- Two steel pipes run from a hot vacuum chamber through a notch in a sheet-metal partition, then turn forward to their hoses. This part keeps the hoses from pushing or pulling them fore and aft.
- Datum: axis of the lower pipe (10 mm) at the partition. The upper pipe (8 mm) is 23 mm above it.
- The notch runs from 10 mm in front of the datum to the partition's rear edge, and from 10 mm below to 32 mm above.
- The partition has two M4 nuts, 26 mm in front of the datum, 13 mm below and 35 mm above it.
- The pipes are already in place when this part is fitted. Above them the partition has a grommet for the heater leads, 10 mm behind the datum and 55 mm above it. It is 19 mm across and stands 2 mm proud on this part's side.
- The chamber's wall gets to some 190 C on average. Heating moves the pipes back by 300 mm x 17e-6 x 170 K = 0.9 mm and up by 250 mm x 17e-6 x 170 K = 0.7 mm, which must stay free.
- As its hose is pushed on by hand, allow 100 N from the lower pipe on this part.
- A capillary passes 24 mm behind the datum; keep clear of it.
- Dry indoor air; 1,200 a year.

A flat fork does this job, laser cut from 2 mm galvanised sheet. It needs no fold and no coating.

The plate is 53 x 62 mm. One slot, open at the bottom, takes both pipes, so the fork is lowered over them after the chamber is in. It is held off the partition to pass the grommet and its leads, then pressed home; its top edge ends 3.5 mm below the grommet. The slot is 12 mm wide for the lower pipe and narrows to 10 mm for the upper. That leaves 1 mm on each side and above. As they heat, the pipes move 0.9 mm back and 0.7 mm up, together √(0.9² + 0.7²) = 1.1 mm, so a fork centred on the cold pipes would touch them.

The screw holes are slots, 8 x 4.5 mm, lying fore and aft. With M4 screws the fork shifts 2 mm either way, so it can be set 0.5 mm behind centre, with 0.5 mm free in front of the cold pipes and 1.5 mm behind. Hot, they then stand √(0.4² + 0.7²) = 0.8 mm off centre, within the 1 mm.

Pushing a hose on loads the rear tine, which is 13 mm wide at its root. The lower pipe bears 23 mm below that: 100 N x 23 mm / (2 x 13² / 6) = 41 MPa, well within mild steel. The tine then ends 18.5 mm behind the cold pipes and clears the capillary.

CAD program (OpenSCAD, mm):

```openscad
// Pipe stay. A fork over both pipes. It takes the push and pull of their hoses, and has play for the hot chamber's growth.
// The model's x runs to the rear and its y up: the y and z of the places below. The datum, the lower pipe's axis, is at [346, 345].

$fn = 96;

CLEAR_M4 = 4.5;
GAUGE_AT = [-207, 368];
PUMP_PORT = [-20, 345];  // x, z in the back wall
GAUGE_PORT = [-45, GAUGE_AT[1]];
PUMP_PIPE_D = 10;
GAUGE_PIPE_D = 8;
PIPE_Y = 346;
STAY_T = 2;
STAY_W = 36;
STAY_PLAY = 1;
STAY_SCREWS = [[320, 332], [320, 380]];  // y, z on the partition, where a driver passes the pipes
SCREW_SLOT_L = 8;
CORNER_R = 3;

low = STAY_SCREWS[0][1] - 7;
high = STAY_SCREWS[1][1] + 7;
near = STAY_SCREWS[0][0] - 9;

module rounded_rectangle(size, r) {
    translate([r, r])
        offset(r = r)
            square([size[0] - 2 * r, size[1] - 2 * r]);
}

// Centred slot along x, with its length between the arc centres
module slot(length, d) {
    hull()
        for (x = [-length / 2, length / 2])
            translate([x, 0])
                circle(d = d);
}

module stay() {
    linear_extrude(height = STAY_T)
        difference() {
            translate([near, low])
                rounded_rectangle([PIPE_Y + STAY_W / 2 - near, high - low], CORNER_R);

            for (pipe = [[PUMP_PORT[1], PUMP_PIPE_D], [GAUGE_PORT[1], GAUGE_PIPE_D]])
                translate([PIPE_Y, low])
                    rotate(90)
                        slot(2 * (pipe[0] - low), pipe[1] + 2 * STAY_PLAY);

            for (at = STAY_SCREWS)
                translate(at)
                    slot(SCREW_SLOT_L - CLEAR_M4, CLEAR_M4);
        }
}

stay();
```
